We need the body that swings in a welding robot's forked forearm and carries the torch's turning unit. Datum: the bend axis (y, to the left) where it crosses the forearm's axis (x, forward); z up.
- Fork faces: y = −41 and 72.5.
- Right pivot, y = −40: drive ring with 60 mm pilot, four M4 on 51 mm; behind it an 8×16×5 bearing.
- Left pivot: 55×72×9 bearing, y = 62 to 71; a bevel pinion enters through it.
- Turning unit, axis along x at z = 30: 86 mm spigot, face at x = 159, six M4 and a 4 mm dowel on 93 mm; seal 78 mm outside, x = 137 to 143.
- Gear shaft along x at y = 44.9, z = 0: two 15×28×7 bearings, x = 21 to 35; its front end runs in a needle bearing in the turning unit, x = 161 to 174. Rear cap: 34 mm spigot at x = −42, two M4 on 44 mm.

A cable needs 50 mm clear along the turning axis. Bend torque peaks at 29 N m. 2,000 yearly.

The cable takes the middle, so the metal has to go round it. A cheek 13.5 mm thick runs from the right pivot to the nose. On the left, a 42 mm column encloses the gear shaft and joins the other pivot. A web ties the two together under the cable, and a 56 mm core opens the nose.

I cast it in A356-T6 in a package of sand cores, since the bevel room opens both to the rear and to the left.

The gear shaft and the turning axis are √(44.9² + 30²) = 54 mm apart. The shaft's two ball bearings and the turning unit's spigot are both seated in this one piece, but the teeth lie far forward, at x = 146 to 156, beside the needle bearing. An error at the ball bearings reaches them by only (167.5 − 151) / (167.5 − 28) = 12%, so it is mostly the turning unit that sets their distance, and the dowel lines it up with the shaft. The column leaves 7 mm of wall round the 28 mm bearings, which a circlip holds from behind. On the left, where the pivot's recess cuts into the column down to y = 61, only 2.1 mm is left, and 1.4 mm at the circlip's groove. The pivot faces are milled at y = −40 and 71, which leaves 1 and 1.5 mm to the fork.

CAD program (FreeCAD, mm):

```python
"""Wrist body."""

import FreeCAD as App
import Part
from FreeCAD import Vector
import math

TWIST_OFFSET = 30
STOCK = 2.5  # on the machined faces of castings
LEAD_IN = 0.5
GRIP = 0.02  # the interference of a pressed bearing ring or hub; small ball bearings take half, needle bearings in aluminium twice as much
HOME = 8  # each axis has a pair of pin holes or key slots that line up at its zero
PITCH = {3: 0.5, 4: 0.7, 5: 0.8, 6: 1.0, 8: 1.25, 10: 1.5, 16: 2.0}


def facing(way, x=0.0, y=0.0, z=0.0):
    """A place whose own z points along +x, -x, +y, -y, +z or -z."""
    along = Vector(*[float(way[0] + "1") * (way[1] == k) for k in "xyz"])
    across = Vector(0, 1, 0) if way[1] == "x" else Vector(1, 0, 0)
    return App.Placement(Vector(x, y, z), App.Rotation(across, along.cross(across), along, "ZXY"))


def shift(x, y, z=0.0):
    return App.Placement(Vector(x, y, z), App.Rotation())


def up(z):
    return shift(0, 0, z)


def down(z):
    return App.Placement(Vector(0, 0, z), App.Rotation(Vector(1, 0, 0), 180))


def polar(radius, angle):
    return radius * math.cos(math.radians(angle)), radius * math.sin(math.radians(angle))


def ring(diameter, count, start=0.0):
    return [polar(diameter / 2, start + k * 360 / count) for k in range(count)]


def corners(*points):
    """The circles (u, v, r) in the corners of an anticlockwise polygon of (u, v, radius); r is negative in a hollow corner."""
    circles = []
    for before, (u, v, r), after in zip(points[-1:] + points[:-1], points, points[1:] + points[:1]):
        here = Vector(u, v, 0)
        a = Vector(before[0], before[1], 0) - here
        b = Vector(after[0], after[1], 0) - here
        a.normalize()
        b.normalize()
        centre = here + (a + b) * (r / abs(a.cross(b).z))
        circles.append((centre.x, centre.y, math.copysign(r, b.cross(a).z)))
    return circles


def oblong(u0, u1, v0, v1, r=0.0):
    return corners((u0, v0, r), (u1, v0, r), (u1, v1, r), (u0, v1, r))


def contour(circles, inset=0.0):
    """The outline of arcs and tangents that runs anticlockwise round circles (u, v, r)."""
    rounds = [(Vector(u, v, 0), r - inset) for u, v, r in circles]
    if len(rounds) == 1:
        return Part.Wire([Part.makeCircle(rounds[0][1], rounds[0][0])])
    pairs = list(zip(rounds, rounds[1:] + rounds[:1]))
    ways = [math.atan2((b - a).y, (b - a).x) + math.asin((ra - rb) / (b - a).Length) for (a, ra), (b, rb) in pairs]
    edges = []
    for ((a, ra), (b, rb)), come, go in zip(pairs, ways[-1:] + ways[:-1], ways):
        sweep = (go - come) % math.tau if ra > 0 else -((come - go) % math.tau)
        first, middle, last = [Vector(math.sin(t), -math.cos(t), 0) for t in (come, come + sweep / 2, go)]
        if abs(ra) > 1e-6:
            edges.append(Part.Arc(a + first * ra, a + middle * ra, a + last * ra).toShape())
        edges.append(Part.makeLine(a + last * ra, b + last * rb))
    return Part.Wire(edges)


def level(axis, at):
    """The sketch plane across an axis: (y, z) across x, (x, z) across y, (x, y) across z."""
    return {"x": facing("+x", x=at), "y": facing("-y", y=at), "z": facing("+z", z=at)}[axis]


def pad(axis, circles, start, end, edge=(0, 0), inset=0.0):
    """An outline drawn along an axis; edge: the radii at its start and end."""
    first = contour(circles, inset).transformed(level(axis, start).toMatrix())
    solid = Part.Face(first).extrude(level(axis, end).Base - level(axis, start).Base)
    for at, radius in zip((start, end), edge):
        if radius:
            rim = [e for e in solid.Edges if all(abs(p["xyz".index(axis)] - at) < 1e-4 for p in e.discretize(3))]
            solid = solid.makeFillet(radius, rim)
    return solid


def rod(axis, u, v, diameter, start, end, edge=(0, 0)):
    return pad(axis, [(u, v, diameter / 2)], start, end, edge)


def join_rounded(body, piece, radius):
    """Both in one, with a fillet along the edges where they meet."""
    joined = body.fuse(piece).removeSplitter()
    old = Part.Compound(body.Edges + piece.Edges)
    seams = [e for e in joined.Edges if any(old.distToShape(Part.Vertex(p))[0] > 1e-3 for p in e.discretize(4)[1:3])]
    return joined.makeFillet(radius, seams)


def cut(kind, place, d, depth, spots=((0, 0),), above=0.0, length=0.0, through=False):
    """The solids of a machined feature, sunk from the plane of place along its -z, at each of spots.

    kind: drill, tap, ream, sink (flat-bottomed), pocket (round), seat (a round fit), slot, face
    above: metal that stands over that plane
    length: of a slot (between centres) or a face, along x
    """
    r = d / 2
    if kind == "face":
        shape = pad("z", oblong(-length / 2, length / 2, -r, r), -depth, above)
    elif kind == "slot":
        shape = pad("z", [(-length / 2, 0, r), (length / 2, 0, r)], -depth, above)
    else:
        wall = [(r + LEAD_IN, 0), (r, -LEAD_IN)] if kind == "seat" else [(r, above)]
        wall.append((r, -depth))
        drilled = depth  # how deep the drill goes before a tap or reamer
        if kind in ("tap", "ream") and not through:
            drilled += 2.5 * PITCH[d] if kind == "tap" else 1
            r = (d - (PITCH[d] if kind == "tap" else 0.2)) / 2
            wall += [(r, -depth), (r, -drilled)]
        point = r * math.tan(math.radians(20)) if kind in ("drill", "tap", "ream") and not through else 0
        outline = [Vector(x, 0, z) for x, z in [(0, above), *wall, (0, -drilled - point), (0, above)]]
        shape = Part.Face(Part.makePolygon(outline)).revolve(Vector(0, 0, 0), Vector(0, 0, 1), 360)
    return [shape.transformed((place * shift(*spot)).toMatrix()) for spot in spots]


def taps(screws, mouth, through=0.0):
    """Threads for a pattern of screws (size, length, grip, spots); grip is the length from under the head to where the thread begins."""
    size, length, grip, spots = screws
    return cut("tap", mouth, size, through or length - grip + 2 * PITCH[size], spots, through=bool(through))


GREASE_PLUG = (6, 8, 0, [(0, 0)])


def grease_port(mouth, wall, above):
    """A spot face, the plug's thread and a drilled way through the wall."""
    drilled = cut("drill", mouth, 4, wall, through=True) + taps(GREASE_PLUG, mouth) if wall > 15 else taps(GREASE_PLUG, mouth, wall)
    return cut("sink", mouth, 14, 0, above=above) + drilled


BEND_AXIS, TWIST_INPUT_AXIS = facing("-y"), facing("+y")
BEND_SPLINE_SCREWS = (4, 16, 8, ring(51, 4, 45))
TWIST_PINION_RADIUS, TWIST_RADIUS = 26 / 2, 82 / 2
TWIST_SHAFT_OUT = round(math.sqrt((TWIST_PINION_RADIUS + TWIST_RADIUS) ** 2 - TWIST_OFFSET ** 2), 2)
TWIST_SHAFT_AXIS, TWIST_AXIS = facing("+x", y=TWIST_SHAFT_OUT), facing("+x", z=TWIST_OFFSET)
CIRCLIP = (22.6, 29.4, 1.2)  # DIN 472 28, in its groove
CIRCLIP_GROOVE = cut("pocket", TWIST_SHAFT_AXIS * up(21), CIRCLIP[1], 1.3)
NOSE = 102
NOSE_BACK = 110
NOSE_JOINT = 159
COLUMN = 42
NOSE_OUTLINE = [(0, 0, NOSE / 2), (TWIST_SHAFT_OUT, -TWIST_OFFSET, COLUMN / 2)]
NOSE_SCREWS = (4, 45, 34, ring(93, 6, -3.7))
NOSE_DOWEL = polar(46.5, 146.3)
CHEEK_OUT, CHEEK_IN, BOSS_IN, BOSS_OUT, PIVOT_BOSS, CAP_FACE = -40, -26, 24, 71, 86, -42
CHEEK = [(0, 0, PIVOT_BOSS / 2), (92, -112, -90), (134, -4, 8), (134, 52, 8), (80, 110, -64)]
GEAR_CAP_SCREWS = (4, 10, 3, ring(44, 2, 90))
TWIST_INLET_AT = facing("+y", 84, TWIST_SHAFT_OUT + COLUMN / 2 - 1)
BEND_OUTLET_AT, BEND_HOME = facing("-x", 1 - PIVOT_BOSS / 2, -32.5), polar(54, -25)
HOME_PLUG, HOME_PLUG_AT = (5, 10, 0, [(0, 0)]), facing("-y", 58, -36.5, -4)
WRIST_CUTS = [
    *cut("face", TWIST_AXIS * shift(8, 0, NOSE_JOINT), 110, 0, above=STOCK, length=126),
    *cut("seat", TWIST_AXIS * up(NOSE_JOINT), 86, 15),
    *cut("seat", TWIST_AXIS * up(144), 78, 7),
    *cut("pocket", TWIST_AXIS * up(137), 68, 5),
    *cut("pocket", TWIST_SHAFT_AXIS * up(NOSE_JOINT), 31, 15),
    *cut("drill", TWIST_SHAFT_AXIS * up(144), 23, 112, through=True),
    *grease_port(TWIST_INLET_AT, 9.5, 1),
    *grease_port(BEND_OUTLET_AT, 28, 1),
    *cut("drill", BEND_AXIS * up(38), 5, 7, [(-15, 0)]),
    *taps(NOSE_SCREWS, TWIST_AXIS * up(NOSE_JOINT)),
    *cut("ream", TWIST_AXIS * up(NOSE_JOINT), 4, 8, [NOSE_DOWEL]),
    *cut("pocket", TWIST_SHAFT_AXIS * down(CAP_FACE), 68, 0, above=STOCK),
    *cut("seat", TWIST_SHAFT_AXIS * down(CAP_FACE), 34, 17 - CAP_FACE),
    *cut("seat", TWIST_SHAFT_AXIS * down(17), 28 - GRIP / 2, 18),
    *CIRCLIP_GROOVE,
    *taps(GEAR_CAP_SCREWS, TWIST_SHAFT_AXIS * down(CAP_FACE)),
    *cut("pocket", TWIST_INPUT_AXIS * up(BOSS_OUT), 116, 0, above=STOCK),
    *cut("seat", TWIST_INPUT_AXIS * up(BOSS_OUT), 72 - GRIP, 9),
    *cut("pocket", TWIST_INPUT_AXIS * up(62), 66, 0.3),
    *cut("pocket", TWIST_INPUT_AXIS * up(62), 56.5, 1),
    *cut("pocket", TWIST_INPUT_AXIS * up(61), 36, 16),
    *cut("slot", TWIST_INPUT_AXIS * up(62), 20, 5, [(-18.9, 0)], length=14),  # opens the bearing's floor where the bevel wheel's bore grazes it
    *cut("pocket", BEND_AXIS * up(-CHEEK_OUT), 104, 0, above=STOCK),
    *cut("ream", BEND_AXIS * up(-CHEEK_OUT), HOME, 8, [BEND_HOME]),
    *cut("seat", BEND_AXIS * up(-CHEEK_OUT), 60, 2),
    *cut("seat", BEND_AXIS * up(38), 16 - GRIP / 2, 5),
    *cut("pocket", BEND_AXIS * up(33), 13, 1.5),
    *taps(BEND_SPLINE_SCREWS, BEND_AXIS * up(38), 12),
    *cut("pocket", HOME_PLUG_AT, 14, 0, above=2),
    *taps(HOME_PLUG, HOME_PLUG_AT, 10.5),
]


def wrist_skin():
    profile = Part.Face(contour(corners((NOSE_BACK, 0, 0), (NOSE_JOINT + STOCK, 0, 0), (NOSE_JOINT + STOCK, NOSE / 2, 0), (140, NOSE / 2, 30), (NOSE_BACK, 44, 6))))
    profile.translate(Vector(0, 0, TWIST_OFFSET))
    skin = profile.revolve(Vector(0, 0, TWIST_OFFSET), Vector(1, 0, 0), 360)
    skin = join_rounded(skin, rod("x", TWIST_SHAFT_OUT, 0, COLUMN, CAP_FACE + 4, NOSE_JOINT + STOCK), 6)
    skin = join_rounded(skin, pad("y", CHEEK, CHEEK_OUT + 0.5, CHEEK_IN, (3, 3)), 3)
    for piece in (
        rod("y", 0, 0, 72, CHEEK_OUT - STOCK, CHEEK_IN - 4),
        rod("y", 0, 0, PIVOT_BOSS, 52, BOSS_OUT + STOCK, edge=(6, 0)),
        pad("z", NOSE_OUTLINE, 145, NOSE_JOINT + STOCK, (4, 0), inset=-0.3).transformed(TWIST_AXIS.toMatrix()),
        pad("x", oblong(BOSS_IN - 1, BOSS_OUT - 3, -29, 29, 18), CAP_FACE - STOCK, 36, (0, 6)),
        pad("y", corners((48, -27, 4), (132, -17, 4), (132, -7, 4), (48, -17, 4)), CHEEK_IN - 6, TWIST_SHAFT_OUT, (0, 3)),  # web from cheek to column
    ):
        skin = skin.fuse(piece).removeSplitter()
    return skin.cut(pad("y", [(58, -4, 10), (42, 26, 4), (47, -10, 4)], CHEEK_OUT + 1.5, CHEEK_OUT - 1, (1, 0)))  # recess round the home mark


def wrist_rooms():
    return [rod("x", 0, TWIST_OFFSET, 56, NOSE_BACK - 20, NOSE_JOINT + 30, edge=(12, 0)),
            rod("x", TWIST_SHAFT_OUT, 0, 29, CAP_FACE - 20, 17, edge=(0, 3)).fuse(rod("y", 0, 0, 31, TWIST_SHAFT_OUT + 3, BOSS_OUT + 15))]


wrist = wrist_skin().cut(wrist_rooms()).removeSplitter()
wrist = wrist.cut(WRIST_CUTS).removeSplitter()

result = wrist
Part.show(result)
```
